- One sits at each end of a magnet rotor's core, clamps its sheets, and gives a place to correct balance. Datum: the core's end face.
- Shaft seat: 44.06 mm.
- Four M5 tie rods at 35 mm radius, with nuts 8 mm across flats.
- The magnets end at the datum, at 56 mm radius. Their field must not be short-circuited here.
- A 0.4 mm glass bandage runs from the magnets onto this part and ends 12 mm past the datum. A ring of non-magnetic stainless steel 304, 113.2 mm outside, is shrunk over it; the ring's lip, 104 mm in bore, needs a stop at 12 mm.
- The finished core is pushed onto the shaft by a sleeve bearing on this part, inside the nuts.
- Speed 3,000 rpm; 3,000 pieces a year.

Steel beside the magnets would draw their field across the end, so the plate is aluminium 6061-T6. It is turned from bar and parted off, then drilled for the rods.

A 6 mm disc spreads the nuts' force over the sheets. Its bore is 44 mm, 0.06 mm tight on the shaft, with 0.5 mm chamfers to start it. From the bore to the nuts, at about 30 mm radius, the face is left flat for the pressing sleeve.

The outer rim is 109 mm across and runs out to 12 mm. It carries the bandage's end and stops the ring's lip, which overlaps it by 2.5 mm. With the bandage on, 1.7 mm remains on the radius for the ring. The rim is 5 mm thick; its inner half stays open inside the ring's lip and can be drilled for balance at a large radius, where least metal has to go.

The model, in CadQuery:

```python
"""Rotor end plate."""

import cadquery as cq

LEAD = 0.5  # lead-in chamfer at both ends of the bore
CLEAR = {3: 3.4, 4: 4.5, 5: 5.5, 6: 6.6, 8: 9, 10: 11, 12: 14}
CORE_SEAT_D = 44
TIE_R = 35
END_PLATE_D, END_PLATE_T, END_RIM_L, END_RIM_T = 109, 6, 12, 5
ROOT_R = 0.4  # fillet where the rim meets the plate

bore, rim = CORE_SEAT_D / 2, END_PLATE_D / 2
plate = (
    cq.Workplane("XZ")
    .moveTo(bore, LEAD)
    .lineTo(bore + LEAD, 0)
    .lineTo(rim, 0)
    .lineTo(rim, END_RIM_L)
    .lineTo(rim - END_RIM_T, END_RIM_L)
    .lineTo(rim - END_RIM_T, END_PLATE_T + ROOT_R)
    .tangentArcPoint((-ROOT_R, -ROOT_R), relative=True)
    .lineTo(bore + LEAD, END_PLATE_T)
    .lineTo(bore, END_PLATE_T - LEAD)
    .close()
    .revolve(360, (0, 0, 0), (0, 1, 0))
)
plate = (
    plate.copyWorkplane(cq.Workplane("XY", origin=(0, 0, END_PLATE_T)))
    .polarArray(TIE_R, 0, 360, 4)
    .hole(CLEAR[5])
)

result = plate
```
